A vehicle's skirt needs a strip along each flank that closes the gap between the side cover and the chassis lid. In mm: x from the centre line, y from mid-length, z from the floor.
- Side cover: face at x 266, top edge at z 170 with corners of radius 25, ends at y ±292.
- End covers: begin at y ±294, and turn from the flank over a 45° bevel (x 266, z 195 to x 256, z 205) into a roof at z 205. The strip continues that outline, with joints under 0.5 mm over a change of 20 K.
- Steel lid: top at z 202, M4 threads at x 222, y -150, 0 and 150.
- Steel side frame: face at x 263, M4 thread at y 282, z 184. The left flank is the right one turned half round, so its thread is at y -282.
- Spring seats on the lid reach out to x 211.5.
- Ribbed band above the skirt: its 2 mm floor lies on the strip's roof out to x 245, and the screws into the lid go through both.
- People's feet and trolleys knock against it.
- 120 a year.

With joints this narrow, growth picks the material. Over 587 mm and 20 K, ABS would outgrow the steel by about 0.8 mm and close a 0.3 mm joint at each end. Aluminium outgrows it by 0.13 mm. A straight section with two 45° bends is also quick work on a press brake.

The sheet is 3 mm thick, which is exactly the room between the outline and the steel behind it. The rail therefore lies flat on both lid and side frame, and a knock goes straight into the chassis.

The roof flange runs in to x 214, which stays 2.5 mm clear of the spring seats. The upright flange ends 1 mm above the side cover and follows its rounded corners down at both ends. Three holes in the roof and one in the flank hold it.

The part in FreeCAD (millimetres):

```python
"""Skirt rail."""

import math
import FreeCAD as App
import Part
from FreeCAD import Vector

SKIRT_X = 266
SKIRT_Z = (25, 205)
SKIRT_BEVEL = 10
SKIRT_SEAM = 294
SHELL, SKIRT_BEND = 3, 4  # wall of the formed covers, and their inside radius
GAP = 1  # between covers
HATCH_ROUND = 25
SIDE_Y = 292
SIDE_TOP = 170
RAIL_BOLT = (282, 184)
BAND_BOLTS = [(s * x, y) for s in (-1, 1) for x, y in ((85, -350), (222, -150), (222, 0), (222, 150))]
CLEARANCE = {1.6: 1.8, 2.5: 2.9, 3: 3.4, 4: 4.5, 5: 5.5, 6: 6.6, 8: 9, 10: 11}
DOWN = Vector(0, 0, -1)
RIGHT = Vector(1, 0, 0)
LEFT = Vector(-1, 0, 0)
BACK = Vector(0, 1, 0)


def clear(m, at, along, depth):
    """A screw's clearance hole."""
    lead = 0.5
    return Part.makeCylinder(CLEARANCE[m] / 2, depth + 2 * lead, Vector(*at) - along * lead, along)


def outline(points):
    """A face through corners (u, v) or (u, v, radius)."""
    spots = [Vector(p[0], p[1], 0) for p in points]
    runs = []
    for k, p in enumerate(points):
        here, r = spots[k], p[2] if len(p) > 2 else 0
        if not r:
            runs.append([here])
            continue
        back = (spots[k - 1] - here).normalize()
        on = (spots[(k + 1) % len(spots)] - here).normalize()
        half = back.getAngle(on) / 2
        runs.append([
            here + back * (r / math.tan(half)),
            here + (back + on).normalize() * (r / math.sin(half) - r),
            here + on * (r / math.tan(half)),
        ])
    edges = []
    for run, following in zip(runs, runs[1:] + runs[:1]):
        if len(run) == 3:
            edges.append(Part.Arc(*run).toShape())
        if (following[0] - run[-1]).Length > 1e-6:
            edges.append(Part.LineSegment(run[-1], following[0]).toShape())
    return Part.Face(Part.Wire(edges))


def prism(points, start, end, axis):
    """Extrudes an outline along an axis: (y, z) along X, (x, z) along Y."""
    way, turn = {
        "X": (RIGHT, App.Rotation(Vector(1, 1, 1), 120)),
        "Y": (BACK, App.Rotation(Vector(1, 0, 0), 90)),
    }[axis]
    face = outline(points)
    face.Placement = App.Placement(way * start, turn)
    return face.extrude(way * (end - start))


def shifted(path, by):
    """An open line moved to its left."""
    ways = [Vector(b[0] - a[0], b[1] - a[1], 0).normalize() for a, b in zip(path, path[1:])]
    lefts = [Vector(-w.y, w.x, 0) for w in ways]
    moves = [(a + b) * (1 / (1 + a.dot(b))) for a, b in zip(lefts[:1] + lefts, lefts + lefts[-1:])]
    return [(p[0] + by * m.x, p[1] + by * m.y) for p, m in zip(path, moves)]


def bent(path, t, r):
    """The section of a sheet whose outside follows a line that only turns left."""
    inner = shifted(path, t)
    return [path[0], *((*p, r + t) for p in path[1:-1]), path[-1], inner[-1], *((*p, r) for p in inner[-2:0:-1]), inner[0]]


def side_outline(more=0):
    return [(-SIDE_Y - more, SKIRT_Z[0]), (SIDE_Y + more, SKIRT_Z[0]), (SIDE_Y + more, SIDE_TOP + more, HATCH_ROUND + more), (-SIDE_Y - more, SIDE_TOP + more, HATCH_ROUND + more)]


def skirt_rail_path():
    top = SKIRT_Z[1]
    return [(SKIRT_X, SIDE_TOP - 12), (SKIRT_X, top - SKIRT_BEVEL), (SKIRT_X - SKIRT_BEVEL, top), (214, top)]


def skirt_rail_holes():
    return [clear(4, (x, y, SKIRT_Z[1]), DOWN, SHELL) for x, y in BAND_BOLTS if x > 200]


def skirt_rail_bolt_hole():
    return [clear(4, (SKIRT_X, *RAIL_BOLT), LEFT, SHELL)]


part = prism(bent(skirt_rail_path(), SHELL, SKIRT_BEND), 0.3 - SKIRT_SEAM, SKIRT_SEAM - 0.3, "Y")
part = part.cut(prism(side_outline(GAP), SKIRT_X - 5, SKIRT_X + 1, "X"))
part = part.cut(skirt_rail_holes() + skirt_rail_bolt_hole())

result = part
Part.show(result)
```
